Between a gearmotor's hub and a drive shaft in a pool robot, a loose middle piece has to pass torque while the two axes stand up to 1 mm apart.
- Each side has a dog 4 mm wide, 4 mm high and 16 mm across; the two dogs stand at right angles to each other.
- The faces from which the dogs rise are 12.6 mm apart.
- Torque: 0.55 N m at about 105 rpm, and 1.6 N m at most, when a wheel jams; in both directions.
- It runs dry in a sealed housing and gets no grease after assembly.
- Two per robot: 20,000 a year.

This is the floating disc of an Oldham coupling. It slides on both dogs once a turn, so it is moulded in acetal, which runs on metal without grease.

The disc is 12 mm long, which leaves 0.3 mm at each end. A slot 4.1 mm wide and 4 mm deep crosses each end, the two at right angles, with 4 mm of solid ring between them. The 18 mm diameter is 2 mm more than the dogs', so at 1 mm of offset a dog still lies within its slot.

A 10 mm hole through the middle takes out the thick core, which would otherwise sink as it cools. Each dog then bears on 3 mm at either side, about 3.7 mm deep. At 1.6 N m the force is 1,600 / 13 = 123 N a side, or 11 MPa with the axes in line. At 1 mm of offset the disc slides as far along a dog, and one side bears on only 2 mm: 123 / (2 x 3.7) = 17 MPa. Acetal yields at about 60 MPa, and this load is reached only when a wheel jams. Both halves taper from the middle, where the mould parts.

CAD program (CadQuery, mm):

```python
"""Coupling disc. It slides on the dogs of motor hub and drive shaft, and so takes up 1 mm between their axes; cored out between the slots."""

from math import radians, tan
import cadquery as cq

DOG_W = 4
DOG_H = 4
COUPLING_DISC = (18, 12)


def lean(height, draft=1.0):
    return abs(height) * tan(radians(draft))


(d, l), slot = COUPLING_DISC, DOG_W + 0.1
rim = d / 2 - lean(l / 2, 0.6)
bore = (d - 8) / 2 + lean(l / 2, 0.55)
mouth = slot / 2 + lean(DOG_H, 0.55)

# ring, drafted both ways from its middle
disc = (
    cq.Workplane("XZ")
    .polyline([(bore, 0), (rim, 0), (d / 2, l / 2), (rim, l), (bore, l), ((d - 8) / 2, l / 2)])
    .close()
    .revolve(360, (0, 0), (0, 1))
)

# crossed slots for the dogs, wider at the mouth
lower_slot = (
    cq.Workplane("XZ")
    .polyline([(-mouth, 0), (mouth, 0), (slot / 2, DOG_H), (-slot / 2, DOG_H)])
    .close()
    .extrude(d / 2 + 1, both=True)
)
upper_slot = (
    cq.Workplane("YZ")
    .polyline([(-slot / 2, l - DOG_H), (slot / 2, l - DOG_H), (mouth, l), (-mouth, l)])
    .close()
    .extrude(d / 2 + 1, both=True)
)

result = disc.cut(lower_slot).cut(upper_slot)
```
